Two identical halves form the hand grip of a switch and enclose its steel lever, so 60,000 are needed a year. The lever is 4 mm thick and 12.6 mm wide, ends 139 mm from the shaft's axis, and grows into a 38 mm disc round it. It has holes of 6.2 mm at 61 and 120 mm. Rivets of 3 mm through these holes close the halves, with 6.4 mm between their heads. A hand pulls sideways with up to 150 N at 120 mm. Near the shaft, a bearing flange of 28 mm diameter comes within 3.5 mm of the lever's middle plane; further out, a steel plate lies 9.5 mm from that plane. The grip must be insulating and comfortable to hold indoors.

Glass-filled polyamide is tough enough for a hand grip and insulates; injection moulding gives the shape in one shot. The half is parted at its flat seam, so it needs no slides.

- It starts 14.5 mm from the axis, just outside the bearing flange, and ends at 143 mm, covering the lever's tip.
- Seen from the side, the shank is 18 mm wide and flares to 24.5 mm at the tip, so the hand doesn't slip off. The half is 4 mm thick at the root and about 7 mm at the tip, inside the 9.5 mm limit.
- A hollow 1.85 mm deep from the seam takes half the lever, with a 2.4 mm rim round it.
- Bosses of about 6 mm enter the lever's holes and carry the pull: 75 N for each half on 20 mm², under 4 MPa. The rivets only clamp.
- The seam is set back by 0.15 mm, so the rivets close the halves on the lever and not on each other.
- The rivet heads sit in recesses.

The part in build123d (millimetres):

```python
"""Grip shell."""

from build123d import *

FIT = 0.1
SEAM_GAP = 0.3  # between the two halves, half of it cut from each
HANDLE_R = 143
DISC_D = 38
GRIP_FROM, GRIP_RIB, GRIP_CORNER, PANEL_RIM, PANEL_DEEP = 14.5, 88, 139, 3.5, 0.8
SHANK_W, TIP_W, ROOT_T, SHANK_T, TIP_T, GRIP_WALL = 18, 24.5, 8, 10.5, 14, 2.4
RIVETS, RIVET_SEAT = (61, 120), 6.5
RIVET_HOLE = 3.2
RIVET_GRIP = 6.4
RIVET_BOSS = 6.2
LEVER_T = 4
UP = (Align.CENTER, Align.CENTER, Align.MIN)


def patch(x0, x1, y0, y1, r=0):
    with BuildSketch() as s:
        with Locations(((x0 + x1) / 2, (y0 + y1) / 2)):
            Rectangle(x1 - x0, y1 - y0)
        if r:
            fillet(s.vertices(), r)
    return s.sketch


def disc(d, at=(0, 0)):
    with BuildSketch() as s:
        with Locations(at):
            Circle(d / 2)
    return s.sketch


def grip_outline(start, inset=0):
    shank, tip, corner = SHANK_W / 2 - inset, TIP_W / 2 - inset, GRIP_CORNER - inset / 2
    with BuildSketch() as s:
        with BuildLine():
            Polyline((corner, tip), (GRIP_RIB, shank), (start, shank), (start, -shank), (GRIP_RIB, -shank), (corner, -tip))
            ThreePointArc((corner, -tip), (HANDLE_R - inset, 0), (corner, tip))
        make_face()
        fillet(s.vertices().group_by(Axis.X)[1], 100)
        fillet(s.vertices().group_by(Axis.X)[-1], 1.5)
    return s.sketch


def grip_room():
    """The hollow of a shell, open toward the lever's disc."""
    with BuildPart() as p:
        extrude(grip_outline(0, GRIP_WALL), LEVER_T / 2, taper=1)
        extrude(disc(DISC_D + 6), LEVER_T / 2, taper=3)
        with Locations([(r, 0) for r in RIVETS]):  # bosses that enter the lever
            Cone(RIVET_BOSS / 2 - FIT, (RIVET_BOSS - FIT) / 2, LEVER_T / 2, align=UP, mode=Mode.SUBTRACT)
    return p.part


slope = (TIP_T - SHANK_T) / 2 / (HANDLE_R + 1 - GRIP_RIB)
floor = Plane((0, 0, SHANK_T / 2 - slope * GRIP_RIB - PANEL_DEEP), x_dir=(1, 0, slope), z_dir=(-slope, 0, 1))
with BuildPart() as p:
    extrude(grip_outline(GRIP_FROM), TIP_T, taper=1)
    with BuildSketch(Plane.XZ) as side:
        Polygon((0, 0), (HANDLE_R + 1, 0), (HANDLE_R + 1, TIP_T / 2), (GRIP_RIB, SHANK_T / 2), (0, ROOT_T / 2), align=None)
        fillet(side.vertices().group_by(Axis.X)[1], 100)
    extrude(amount=TIP_W, both=True, mode=Mode.INTERSECT)
    fillet([e for e in p.edges() if e.bounding_box().min.Z > 1], 1)
    with BuildSketch(floor) as panel:  # sunk panel
        add(grip_outline(0, PANEL_RIM))
        add(patch(0, GRIP_RIB + 4, -TIP_W, TIP_W), mode=Mode.SUBTRACT)
        fillet(panel.vertices().group_by(Axis.X)[0], 5)
    extrude(amount=2 * PANEL_DEEP, taper=-20, mode=Mode.SUBTRACT)
    with BuildSketch(Plane.XY.offset(SHANK_T / 2 - 1)):  # cross rib
        with Locations((GRIP_RIB, 0)):
            RectangleRounded(2.8, SHANK_W - 0.6, 1)
    extrude(amount=1.8, taper=20)
    add(grip_room(), mode=Mode.SUBTRACT)
    with Locations([(r, 0, RIVET_GRIP / 2) for r in RIVETS]):
        Hole(RIVET_HOLE / 2)
        Cone(RIVET_SEAT / 2, RIVET_SEAT / 2 + 0.1, TIP_T / 2, align=UP, mode=Mode.SUBTRACT)
    split(bisect_by=Plane.XY.offset(SEAM_GAP / 2))  # the rivets close the shells on the lever

result = p.part
```
